- Holds a limit switch under the edge of a tilting cradle, at one end of its travel.
- It stands out from the inner face of a steel side stand. The middle of the cradle's 12 mm edge passes 78 mm from that face.
- The switch must sit under that middle line. Its foot is 44 x 12 mm, with the long side parallel to the stand and two M4 screws 34 mm apart.
- The switch's seat lies 45 mm below the cradle's edge at the end of travel.
- A steel stop plate, 10 mm thick, stands on edge beside the tab, 28 mm from the switch's centre. It takes the cradle's blow, and the tab should steady it sideways.
- Two per machine, 240 a year. Spatter and dust.

Only the plunger's small force and the stop's sideways push reach this piece, so stiffness and a good weld matter more than strength. It is a flat plate of 8 mm S235, laser-cut, drilled and tapped in a jig, then welded to the stand and painted.

At 56 mm wide, its edge lies exactly 28 mm from the switch's centre. It therefore meets the stop plate and can be welded to it, which braces the stop against leaning.

It is 87 mm long. The two M4 threads lie 78 mm from the stand, which leaves 9 mm of plate beyond their centres. The switch's foot, 12 mm wide, ends 3 mm short of the free edge.

The 8 mm thickness gives an M4 screw up to two diameters of thread, so no nut has to be held underneath.

The model, in build123d:

```python
"""Switch tab. The origin is the middle of its underside; the edge at +y is welded to the stand, and the switch sits on the top face."""

from collections import namedtuple
from build123d import *

Z = Vector(0, 0, 1)
CUT = Mode.SUBTRACT
LOW = (Align.CENTER, Align.CENTER, Align.MIN)
PITCH = {3: 0.5, 4: 0.7, 5: 0.8, 6: 1, 8: 1.25, 10: 1.5, 12: 1.75, 16: 1.5}  # ISO 261 coarse; M16 is the fine thread of a panel socket
CLEAR = {3: 3.4, 4: 4.5, 5: 5.5, 6: 6.6, 8: 9, 10: 11, 12: 13.5}  # ISO 273 medium
LEAD_IN = 0.5  # chamfer on turned ends, shoulders and seats
Holes = namedtuple("Holes", "kind d depth points along through", defaults=(-Z, True))
FITS = ("ream", "bore", "lead")  # these have a lead-in


def grid(dx, dy, z, at=(0, 0)):
    return [(at[0] + i * dx / 2, at[1] + j * dy / 2, z) for i in ((-1, 1) if dx else (0,)) for j in ((-1, 1) if dy else (0,))]


SWITCH_EARS = 34
STAND_T = 8
TAB, TAB_SWITCH = (56, 87), 34.5  # carries a tilt switch
TAB_HOLES = [Holes("tap", 4, STAND_T, grid(SWITCH_EARS, 0, STAND_T, (0, -TAB_SWITCH)))]


def frame(origin, z=Z, x=None):
    return Plane(origin=origin, x_dir=x, z_dir=z).location


def block(width, depth, z0, z1, at=(0, 0), mode=Mode.ADD):
    with Locations((*at, z0)):
        Box(width, depth, z1 - z0, align=LOW, mode=mode)


def rod(d, z0, z1, at=(0, 0), mode=Mode.ADD):
    with Locations((*at, z0)):
        Cylinder(d / 2, z1 - z0, align=LOW, mode=mode)


def pilot_depth(holes):
    """How far a blind hole is drilled at full diameter."""
    return holes.depth + (2 * PITCH[holes.d] if holes.kind == "tap" else 0)


def drill(*sets):
    for holes in sets:
        with Locations(*[frame(p, holes.along) for p in holes.points]):
            rod(CLEAR[holes.d] if holes.kind == "sink" else holes.d, -0.5, holes.depth, mode=CUT)
            if holes.kind == "sink":  # ISO 10642
                Cone(1.12 * holes.d, 0, 1.12 * holes.d, align=LOW, mode=CUT)
            if holes.kind in FITS:
                Cone(holes.d / 2 + LEAD_IN, holes.d / 2, LEAD_IN, align=LOW, mode=CUT)
            if holes.kind in ("tap", "drill") and not holes.through:
                core = holes.d - (PITCH[holes.d] if holes.kind == "tap" else 0)
                rod(core, 0, pilot_depth(holes), mode=CUT)
                with Locations((0, 0, pilot_depth(holes))):
                    Cone(core / 2, 0, 0.3 * core, align=LOW, mode=CUT)


with BuildPart() as tab:
    block(*TAB, 0, STAND_T)
    drill(*TAB_HOLES)

result = tab.part
```
